The rear end of a small air cylinder needs a closure that holds 6 bar, takes a piston landing on it through a rubber pad with 264 N, and comes out for seal changes; 4,000 are needed a year. Measured inward from the body's rear face, the 26 mm mouth has a retaining ring whose inner face is at 3.1 mm and whose opening is 22.8 mm across, then a groove 28.4 mm in diameter from 4 to 6 mm with a 26 x 1.5 O-ring, and last a cone at 30° to the axis that narrows to the 25 mm bore at 7.7 mm. A hard coat closes the mouth by 0.025 mm, and a flat bracket covers the rear face, so nothing may stand beyond it.

Six bar on 26 mm pushes outward with 0.6 × 531 = 319 N, more than the piston's 264 N. A disc 4.6 mm thick fills the space from ring to bore. As a plate supported at its rim it sees 1.24 × 0.6 × 13² / 4.6² = 6 MPa, so aluminium 6061-T6 is ample.

It is turned from bar to 25.95 mm, which squeezes the O-ring cord from 1.5 to about 1.23 mm. The inner edge carries the same 30° cone as the body, which stops the plug on its way in, while the ring takes the outward force.

A smooth disc in a tight seal gives nothing to pull on. A 10 mm boss on the outer side therefore carries a blind M4 thread for a drawing screw. The boss is 2.6 mm high, passes inside the ring and ends 0.5 mm short of the rear face. The thread is blind so that it opens no leak path.

The part in OpenSCAD (millimetres):

```openscad
// Bore plug. z = 0 is the disc's outer face, 3.1 mm in from the body's rear face; +z points into the bore, and the boss stands toward -z.

$fn = 96;
eps = 0.01;

THREAD_MOUTH = 0.2;
BORE_D = 25;
BORE_START = 7.7;
MOUTH_D = 26;
SEAT_L = (MOUTH_D - BORE_D) / 2 / tan(30);  // cone that seats the plug and leads the piston seal in
RING_GROOVE_Z = 1.8;
RING_GROOVE_W = 1.3;
PLUG_Z = RING_GROOVE_Z + RING_GROOVE_W;
PLUG_D = MOUTH_D - 0.05;
PLUG_L = BORE_START - PLUG_Z;
// an M4 screw draws the plug for a seal change
PULLER_D = 4;
PULLER_PITCH = 0.7;
PULLER_THREAD = 4;
PULLER_DEPTH = 5.2;
PULLER_BOSS_D = 10;
PULLER_BOSS_H = 2.6;

// A drilled hole down from z = 0, with a chamfered mouth and the drill's point.
module drill_form(d, depth, point_angle = 140) {
    r = d / 2;
    rotate_extrude()
        polygon([
            [0, eps],
            [0, -depth - r * tan(90 - point_angle / 2)],
            [r, -depth],
            [r, -THREAD_MOUTH],
            [r + THREAD_MOUTH, 0],
            [r + THREAD_MOUTH, eps]
        ]);
}

// A blind tapped hole down from z = 0: the thread at its major diameter, then the tap drill.
module tapped_form(d, pitch, depth, core_depth) {
    drill_form(d, depth, 180);
    drill_form(d - pitch, core_depth);
}

difference() {
    union() {
        rotate_extrude()
            polygon([
                [0, 0],
                [PLUG_D / 2, 0],
                [PLUG_D / 2, PLUG_L - SEAT_L],
                [PLUG_D / 2 - (MOUTH_D - BORE_D) / 2, PLUG_L],
                [0, PLUG_L]
            ]);
        translate([0, 0, -PULLER_BOSS_H])
            cylinder(d = PULLER_BOSS_D, h = PULLER_BOSS_H + eps);
    }
    translate([0, 0, -PULLER_BOSS_H])
        rotate([180, 0, 0])
            tapped_form(PULLER_D, PULLER_PITCH, PULLER_THREAD, PULLER_DEPTH);
}
```
